- Needed: the turning half of a prosthetic upper-arm joint, bolted to the elbow's core. It swings 80° each way inside a ring on the socket.
- Datum: the core's flat pad, on the turning axis; up is toward the shoulder, x toward the body, y to the back.
- Core: pad from x = 3 to 16.5 and y = -18 to 10, trimmed to the pilot; pilot 44.9 mm in diameter below the pad; M3 threads at (6.5, -14.5), (6.5, 6), (13.5, -11), (13.5, 5).
- Socket-side ring: bore 48 from 2.4 to 9; thrust faces at -4 and 9; above, a collar of 54.4 bore up to 21.8; skirt 48.8 inside and 53 outside up to 2, where a 64 flange begins. For a 2.5 mm stop pin the skirt has a notch from -4 to -0.8, 166° long and centred on the outer side at mid-swing.
- A friction band 1.65 thick is pressed on the skirt at the back, and must be adjustable from outside.
- A round board, 41.6 across and cut off at y = 10, sits above on M2 screws at (±17.5, -3). Elbow cables pass behind it.
- A lifting strap pulls up to 50 N at the front, at -1.4.
- Neck cover outside: 64.4 bore.
- 70 Nm tipping about x; sweat; 150 a year.

Nearly every face here is round about one axis, so the piece is turned from 7075 bar, then drilled and slotted. Hard anodising protects the running surfaces.

The journal is 47.92 mm across for the 48 mm ring. A groove near its top takes a retaining ring, and an annular trough below takes the skirt, so the socket-side ring is held both ways. The trough's 56.6 mm bore leaves room for the friction band.

A 3 mm deck, with a 10 mm hole at its centre, lies on the core's pad, with a 45 mm recess over the pilot. Four countersunk M3 screws hold it. Under 70 Nm the farthest takes about 1.6 kN.

The cup above the deck is 43 mm wide and holds the board. A slot of 16 x 5.4 mm lets the cables through behind it. The 64 mm rim has an M4 thread at the back for the friction screw, an M3 at the front for the strap, and a reamed hole at the outer side for a stop pin.

The part in FreeCAD (millimetres):

```python
"""Turntable. Z is the turning axis; the core's pad, the brief's datum, lies at z = 27."""

import math
import FreeCAD as App
import Part
from FreeCAD import Vector

X = Vector(1, 0, 0)
Z = Vector(0, 0, 1)
CLEAR = {2: 2.4, 2.5: 2.9, 3: 3.4, 4: 4.5}
PRESS = 0.02


def polar(r, degrees):
    return r * math.cos(math.radians(degrees)), r * math.sin(math.radians(degrees))


def bore(point, along, d, depth):
    return Part.makeCylinder(d / 2, depth, point, along)


def sunk(point, along, m, depth):
    """Clearance hole with the seat of an ISO 10642 head."""
    d, sink = CLEAR[m], 2.24 * m
    seat = Part.makeCone(sink / 2, d / 2, (sink - d) / 2, point, along)
    return bore(point, along, d, depth).fuse(seat)


def radial(r, degrees, z):
    """A point on a cylinder about Z, and the way in from there."""
    return Vector(*polar(r, degrees), z), Vector(*polar(-1, degrees), 0)


JOURNAL = 48
BRIM = 23
PAD_TOP = 27
DECK = 30
RIM_D = 64
RIM_BORE = 56.6
# diameter, z, chamfer
OUTSIDE = [(RIM_D, 21, 0.5), (RIM_D, 28.6, 0.3), (JOURNAL - 0.08, 28.6), (JOURNAL - 0.08, 36.05),
           (45.5, 36.05), (45.5, 37.35), (JOURNAL - 0.08, 37.35), (JOURNAL - 0.08, 38.8, 0.4)]
INSIDE = [(45, 21, 0.4), (45, PAD_TOP), (10, PAD_TOP), (10, DECK), (43, DECK), (43, 38.8, 0.3)]
DECK_SCREWS = [(6.5, -14.5), (6.5, 6), (13.5, -11), (13.5, 5)]
DRIVE_BOARD_HOLES = [(-17.5, -3), (17.5, -3)]
DECK_SLOT = (2, 16.8, 16, 5.4)  # centre, length, width
RIM_SCREW_Z = 25.6
STOP_PIN_D = 2.5
STOP_PIN_Z = 24.6
TURNTABLE_HOLES = [*[sunk(Vector(x, y, DECK), -Z, 3, 3) for x, y in DECK_SCREWS],
                   *[bore(Vector(x, y, DECK), -Z, 2, 3) for x, y in DRIVE_BOARD_HOLES]]
RIM_HOLES = [bore(*radial(RIM_D / 2, 90, RIM_SCREW_Z), 4, 4.2),
             bore(*radial(RIM_D / 2, -90, RIM_SCREW_Z), 3, 4.2),
             bore(*radial(RIM_D / 2, 180, STOP_PIN_Z), STOP_PIN_D - PRESS, 10)]


def chamfered(side, inward):
    """One side of a turned piece in the XZ plane, its chamfers drawn out."""
    line = [Vector(p[0] / 2, 0, p[1]) for p in side]
    line = [line[0] + X * inward, *line, line[-1] + X * inward]
    points = []
    for k, p in enumerate(side, 1):
        if len(p) < 3:
            points.append(line[k])
            continue
        for j in (k - 1, k + 1):
            way = line[j] - line[k]
            points.append(line[k] + way * (p[2] / way.Length))
    return points


def half_section(outside, inside):
    points = chamfered(outside, -1) + chamfered(inside, 1)[::-1]
    return Part.Face(Part.makePolygon(points + points[:1]))


def slot(x, y, length, width, z, height):
    r = width / 2
    left, right = x - length / 2 + r, x + length / 2 - r
    a, b = Vector(left, y - r, z), Vector(right, y - r, z)
    c, d = Vector(right, y + r, z), Vector(left, y + r, z)
    wire = Part.Wire([
        Part.LineSegment(a, b).toShape(),
        Part.Arc(b, Vector(right + r, y, z), c).toShape(),
        Part.LineSegment(c, d).toShape(),
        Part.Arc(d, Vector(left - r, y, z), a).toShape(),
    ])
    return Part.Face(wire).extrude(Vector(0, 0, height))


part = half_section(OUTSIDE, INSIDE).revolve(Vector(0, 0, 0), Z, 360)

groove = Part.makeCylinder(RIM_BORE / 2, 6, Vector(0, 0, BRIM))
groove = groove.cut(Part.makeCylinder(JOURNAL / 2 + 0.15, 6, Vector(0, 0, BRIM)))
part = part.cut(groove)

part = part.cut(slot(*DECK_SLOT, PAD_TOP, DECK - PAD_TOP))

for hole in TURNTABLE_HOLES + RIM_HOLES:
    part = part.cut(hole)

result = part.removeSplitter()
Part.show(result)
```
